Behind the glass vessel of a plasma cleaner lie live parts. With the vessel out, a hand reaching in from the front must meet a closed end there. Measure back from the rear support's rear face and from the vessel's axis.
- Support: round, 112 mm across with an 85 mm bore; M3 threads 50 mm to each side of the axis.
- Vessel: 82 mm barrel, straight to 11 mm, then a rounded end reaching 33.7 mm. Its 12.7 mm outlet runs on along the axis and must find its way into a rubber grommet that begins at 67.9 mm.
- Transformer: from 14 mm back, it leaves 45.5 mm to the right of the axis.
- A 12 mm finger pushing with 10 N must reach nothing live.
- Mains and high-voltage wiring nearby calls for a self-extinguishing part; the glass may reach 70 °C.
- 400 a year.

The part is a thin bowl with a spout, close round the glass and near live wiring. PC-ABS of V0 grade insulates, is tough and puts itself out. Moulding gives the curved 2 mm wall in one shot, and the shape needs only a simple two-part tool: bowl and spout both narrow rearward with 1.5° of draft, so one core forms the whole inside.

The bowl starts at 86 mm bore, 2 mm off the barrel, and is 38 mm deep, which leaves 4.3 mm behind the glass. Its rounded rim follows the vessel's. Outside it stays within 45 mm radius and so clears the transformer.

The spout tapers to a 16 mm bore, so the 12.7 mm outlet arrives within 1.7 mm of the grommet's centre. It ends at 65 mm. The 2.9 mm slot left before the grommet is too narrow for a finger.

A 2.5 mm flange covers the support's face and has two screw holes.

CAD program (OpenSCAD, mm):

```openscad
// Guard cup. Shuts off the live parts behind the vessel's rounded end; its spout leads the outlet to the rubber grommet

$fn = 180;

CLEAR_3 = 3.4;
SUPPORT_R = 56;
GUARD_D = 90;
GUARD_T = 2;
CUP_L = 38;
CUP_KNUCKLE = 25;
CUP_FLANGE_T = 2.5;
CUP_DRAFT = 1.5;
SPOUT_BORE = 16;
SPOUT_END = 65;
CUP_SCREW_R = 50;
eps = 0.01;

t = GUARD_T;
draft = tan(CUP_DRAFT);
mouth = GUARD_D / 2 - t;
tip = SPOUT_BORE / 2;
back = mouth - CUP_L * draft;
root = tip + (SPOUT_END - CUP_L) * draft;

function xy(p) = [p[0], p[1]];
function unit(v) = v / norm(v);

// The arc of radius r that rounds corner p between its neighbours a and b.
function corner_arc(a, p, b, r) =
    let (
        u = unit(a - p),
        v = unit(b - p),
        half = acos(u * v) / 2,
        centre = p + unit(u + v) * r / sin(half),
        from = p + u * r / tan(half) - centre,
        to = p + v * r / tan(half) - centre,
        start = atan2(from[1], from[0]),
        sweep = sign(cross(from, to)) * (180 - 2 * half),
        steps = ceil(abs(sweep) * $fn / 360)
    )
    [for (i = [0 : steps]) centre + r * [cos(start + sweep * i / steps), sin(start + sweep * i / steps)]];

// A half section of [radius, z] or [radius, z, corner radius] points, to revolve about z.
module section(points) {
    n = len(points);
    polygon([
        for (i = [0 : n - 1])
            let (p = points[i])
            each len(p) == 3
                ? corner_arc(xy(points[(i + n - 1) % n]), xy(p), xy(points[(i + 1) % n]), p[2])
                : [p]
    ]);
}

module cup() {
    difference() {
        rotate_extrude()
            section([
                [mouth, 0],
                [SUPPORT_R, 0],
                [SUPPORT_R, CUP_FLANGE_T],
                [mouth + t, CUP_FLANGE_T, t / 2],
                [back + t, CUP_L + t, CUP_KNUCKLE + t],
                [root + t, CUP_L + t, t],
                [tip + t, SPOUT_END],
                [tip, SPOUT_END],
                [root, CUP_L, 2 * t],
                [back, CUP_L, CUP_KNUCKLE]
            ]);
        for (x = [-CUP_SCREW_R, CUP_SCREW_R])
            translate([x, 0, -eps])
                cylinder(h = CUP_FLANGE_T + 2 * eps, d = CLEAR_3);
    }
}

cup();
```
